Three of these studs (3,000 a year, one design for all) carry a spectrophotometer's removable cell holder and bring it back within 0.1 mm. Each stands in a 5 mm hole through a 7.5 mm thick aluminium pad; measured up from the pad's face, it passes a tray collar of 7 mm bore, which ends at 10.5 mm, and meets the holder's aluminium base in one of three seats: a 90° cone with its point at 16.7 mm, a slot 6.05 mm wide from 11.8 mm to its roof at 15.1 mm, or a flat at 15.1 mm. Hand-tightened screws put up to 300 N on one stud, and spilled samples, water and 70% ethanol can reach it.

One shape has to fit a cone, a slot and a flat, and carry 300 N without marking aluminium. I turn it from 303 stainless, which cuts well and stands water and ethanol. A 6 mm ball, centred 12.5 mm above the pad, touches the cone on a ring 4.2 mm across and has 0.05 mm of play in the slot. A full ball would meet the slot's roof and the flat at a point and dent them, so its top is cut to a 3 mm flat at 15.1 mm: 300 N / 7.1 mm² = 42 MPa. In the cone this flat touches nothing, as the cone is still 3.3 mm wide there. The shank is 5.03 mm across for a press fit and 7 mm long, with a tapered lead-in. The 6 mm body above it forms a shoulder on the pad, which sets the height.

CAD program (OpenSCAD, mm):

```openscad
// Ball stud. Its ball locates; the flat on top bears the clamping load without denting the base.

$fn = 96;

stud_d = 6;
stud_shank = 5;
stud_press = 0.03;
stud_shank_l = 7;
ball_h = 12.5;
ball_flat = 3;
stud_h = ball_h + sqrt(pow(stud_d, 2) - pow(ball_flat, 2)) / 2;

r = stud_d / 2;
shank = (stud_shank + stud_press) / 2;

arc_steps = 24;
arc_end = acos(ball_flat / stud_d);  // where the ball meets its flat

rotate_extrude()
    polygon(concat(
        [
            [0, -stud_shank_l],
            [stud_shank / 2 - 0.3, -stud_shank_l],
            [shank, 0.6 - stud_shank_l],
            [shank, 0],
            [r, 0]
        ],
        [for (i = [0 : arc_steps - 1])
            let (a = arc_end * i / arc_steps)
            [r * cos(a), ball_h + r * sin(a)]],
        [
            [ball_flat / 2, stud_h],
            [0, stud_h]
        ]
    ));
```
